Between the shoulder and the elbow joint of a six-axis robot arm, this link must hold the two parallel joint axes 425 mm apart. Each joint housing ends in a socket 104 mm across and 10 mm deep, whose floor lies 66.4 mm from its joint axis. Twelve M3 countersunk screws enter each socket radially, evenly spaced and 4 mm below its rim. A rubber band covers them and needs the next shoulder to start 0.6 mm beyond the rim. A 5 mm cable harness runs inside. The joints give up to 200 N m, which can bend the link in any direction. The arm works in a humid greenhouse, and its tip must not sag noticeably. Five links a year.

Bending in any direction asks for a round tube. It is turned in 6061-T6 from thick tube, whose 72 mm bore stays as bought in the middle.

The socket floors are 292.2 mm apart, and that is the tube's length. Each end is a spigot of 103.95 mm, a sliding fit in its socket. At 10.6 mm the outside steps up to 111 mm, which leaves the 0.6 mm for the rubber band. The M3 threads run radially through about 8 mm of wall, 6 mm from each end.

Between the flares the tube narrows to 84 mm with a wall of 6 mm. There, 200 N m gives 7.5 MPa (section modulus 26,800 mm³) and bends the tube by about 0.1 mm over its length, so stiffness sets the size, not strength. The bore opens to 88 mm at the ends, which takes weight out of the thick spigots. The harness has ample room. Paint of 50 µm covers the outside between the spigots against the damp.

CAD program (build123d, mm):

```python
"""Upper tube. z runs along it from one end, which stands on a socket's floor, 66.4 from that joint's axis."""

import math
from collections import namedtuple
from itertools import groupby
from types import SimpleNamespace
from build123d import *

upper_arm = 425
gap = 0.6  # between two links
spigot_play = 0.05
bearing_fit = 0.012
diamond_d = 4
diamond_shank_d = 3
large = SimpleNamespace(  # J1 to J3
    name="Large", r=58, port_r=56.5, port_z=72, port_x=76.4, blend=7, seam_z=104, seam_angle=35, taper_z=62, cap_end=148, crown_r=42, crown_edge=7, hoof_z=82,
    wall=4.5, port_room_r=49, flange_z=20, flange_t=9, bearing_d=107, bearing_z=3, race_d=78, race_z=3, body_d=86, cup_d=62, wave_w=11,
    bolt=5, bolt_circle=96.5, bolts=8, bolt_length=20, out_bolt=6, out_circle=56, out_bolts=8, out_thread=11, pilot_d=30, race_pin=diamond_d,
    motor_z=48, motor_length=43, shaft_d=25, shaft_bore=19.5, collar_d=28, ball_d=37, ball_w=7, ball_split=28.8, clip_groove_d=38.5, stator_d=69, stack=22, winding=3.5, rotor_d=41,
    shield_t=8, tie=4, tie_circle=77.5, tie_length=60, brake_d=56, brake_length=15, brake_hub=9, spacer_r=32, spacer=20, post=20, board_d=80, tube_d=18, tube_wall=1.5, bush=10, hoof_screw=16,
    disc_d=34.5, track_r=13.48, plug_r=31, plug_height=5.2, phase_angle=225, lead=3, harness=5, dive=90,
)
small = SimpleNamespace(  # J4 to J6
    name="Small", r=39, port_r=37.5, port_z=60, port_x=50.7, blend=3, seam_z=66, seam_angle=45, taper_z=56, cap_end=107, crown_r=33, crown_edge=7, hoof_z=45,
    wall=3.8, port_room_r=33, flange_z=14, flange_t=7, bearing_d=70, bearing_z=2, race_d=49, race_z=0, body_d=54, cup_d=36, wave_w=7,
    bolt=3, bolt_circle=62, bolts=6, bolt_length=16, out_bolt=4, out_circle=38, out_bolts=6, out_thread=8, pilot_d=24, race_pin=diamond_shank_d,
    motor_z=32, motor_length=30, shaft_d=15, shaft_bore=11, collar_d=17.5, ball_d=24, ball_w=5, ball_split=17.9, clip_groove_d=25.2, stator_d=38, stack=14, winding=2.5, rotor_d=23,
    shield_t=6, tie=3, tie_circle=46, tie_length=45, brake_d=36, brake_length=10, brake_hub=6, spacer_r=22, spacer=15, post=12, board_d=53, tube_d=10, tube_wall=1, bush=8, hoof_screw=12,
    disc_d=30, track_r=11.24, plug_r=20.3, plug_height=9.8, phase_angle=240, lead=2, harness=4, dive=60,
)
bearing_lip = 1.5
board_t = 1.6
clip_t = 1.2
tube_lip = 1.5
encoder_t, disc_t, disc_gap = 7, 1.5, 1.3
for j in (large, small):
    j.room_r = j.r - j.wall
    j.seat_r, j.slip_r = (j.ball_d - bearing_fit) / 2, (j.ball_d + bearing_fit) / 2
    j.shield_z = j.motor_z + j.motor_length
    j.clip_z = j.motor_z + j.ball_w
    j.bulkhead_z = j.clip_z + clip_t + bearing_lip
    j.stack_z = j.bulkhead_z + j.winding + 1
    j.brake_z = j.shield_z + j.shield_t
    j.board_z = j.brake_z + j.spacer
    j.post_z = j.board_z + board_t + j.post
    j.wave_z = j.motor_z - bearing_lip - 1 - j.wave_w
    j.shaft_end = j.board_z - disc_gap - disc_t
    j.encoder_z = j.board_z + board_t + disc_gap
    j.tube_end = j.encoder_z + encoder_t - tube_lip
socket_d = 104
socket_depth = 10
ring_screws = 12
ring_screw_z = 4
upper_tube_d = 84
flare_d = 111
flare_lip = 3
flare_length = 17
upper_tube_bore = 72
flare_bore = 88
upper_tube_length = upper_arm - 2 * (large.port_x - socket_depth)
pitch_of = {3: 0.5, 4: 0.7, 5: 0.8, 6: 1, 8: 1.25, 10: 1.5, 12: 1.5, 20: 1.5}
Bore = namedtuple("Bore", "at along d depth kind sink pitch", defaults=("plain", 0, 0))


def polar(r, angle, z=0):
    return (r * math.cos(math.radians(angle)), r * math.sin(math.radians(angle)), z)


def spaced(count):
    """Even angles that straddle the x axis."""
    return [(k + 0.5) * 360 / count for k in range(count)]


def radial(d, angles, z, *size):
    return [Bore(polar(d / 2, a, z), polar(-1, a), *size) for a in angles]


def mouth(hole, below=0):
    """Where a screw's head bears at this hole, its shank pointing in."""
    return Location(Plane(Vector(hole.at) + Vector(hole.along) * below, z_dir=-Vector(hole.along)))


def drilled_depth(hole):
    """To where the drill's full diameter goes."""
    return hole.depth + {"blind": 2.5 * (hole.pitch or pitch_of.get(hole.d, 0)), "dowel": 0.6}.get(hole.kind, 0)


def drill_size(hole):
    if hole.kind in ("tapped", "blind"):
        return round(hole.d - (hole.pitch or pitch_of[hole.d]) + 0.001, 1)
    return round(hole.d - 0.2, 1) if hole.kind in ("reamed", "dowel") else hole.d


def drill(holes):
    """Cuts the holes in the part that is being built."""
    hanging = (Align.CENTER, Align.CENTER, Align.MAX)
    for _, same in groupby(holes, key=lambda h: h[2:]):
        same = list(same)
        h, core = same[0], drill_size(same[0]) / 2
        lead = 0 if h.kind == "seat" else 0.2
        with Locations(*[mouth(k, -lead) for k in same]):
            Cylinder(h.d / 2, h.depth + lead, align=hanging, mode=Mode.SUBTRACT)
            if h.sink:
                Cone(h.d / 2 - lead, h.sink / 2 + lead, (h.sink - h.d) / 2 + 2 * lead, align=hanging, mode=Mode.SUBTRACT)
            if h.kind in ("blind", "dowel"):
                Cylinder(core, drilled_depth(h) + lead, align=hanging, mode=Mode.SUBTRACT)
                with Locations((0, 0, -drilled_depth(h) - lead)):
                    Cone(0.1, core, 0.6 * (core - 0.1), align=hanging, mode=Mode.SUBTRACT)


def outline(points, plane=Plane.XY):
    """A face through the points; a third number rounds that corner."""
    with BuildSketch(plane) as sketch:
        with BuildLine():
            Polyline(*[p[:2] for p in points], close=True)
        make_face()
        for x, y, radius in (p for p in points if len(p) == 3):
            fillet(sketch.vertices().sort_by_distance((x, y, 0))[0], radius)
    return sketch.sketch


def broken(points):
    """The points with each corner that is marked (r, z, "c", size) chamfered."""
    out = []
    for before, p, after in zip(points[-1:] + points[:-1], points, points[1:] + points[:1]):
        if len(p) == 4:
            out += [(Vector(p[:2]) + (Vector(q[:2]) - Vector(p[:2])).normalized() * p[3]) for q in (before, after)]
            out[-2:] = [(v.X, v.Y) for v in out[-2:]]
        else:
            out.append(p)
    return out


def edge(r, z, size=0.5):
    return (r, z, "c", size)


def turn(profile, mode=Mode.ADD):
    """Revolves a half section of (radius, z) about Z."""
    revolve(outline(broken(profile), Plane.XZ), Axis.Z, mode=mode)


spigot_r = (socket_d - spigot_play) / 2


def spigot_holes(z, kind="tapped", depth=8.5):
    return radial(2 * spigot_r, spaced(ring_screws), z, 3, depth, kind)


def flared_end(d):
    """A tube's outside from its spigot to the waist."""
    lip = socket_depth + gap
    return [edge(spigot_r, 0), (spigot_r, lip), (flare_d / 2, lip), (flare_d / 2, lip + flare_lip, 4), (d / 2, lip + flare_lip + flare_length, 20)]


def flare_inside(bore):
    return [(bore / 2, socket_depth + flare_lip + flare_length - 2), (flare_bore / 2, socket_depth + 2), (flare_bore / 2, 0)]


def flipped(points, length):
    return [(p[0], length - p[1], *p[2:]) for p in points[::-1]]


upper_tube_profile = [*flared_end(upper_tube_d), *flipped(flared_end(upper_tube_d), upper_tube_length), *flipped(flare_inside(upper_tube_bore), upper_tube_length), *flare_inside(upper_tube_bore)]
upper_tube_holes = spigot_holes(socket_depth - ring_screw_z) + spigot_holes(upper_tube_length - socket_depth + ring_screw_z)

with BuildPart() as tube:
    turn(upper_tube_profile)
    drill(upper_tube_holes)

result = tube.part
```
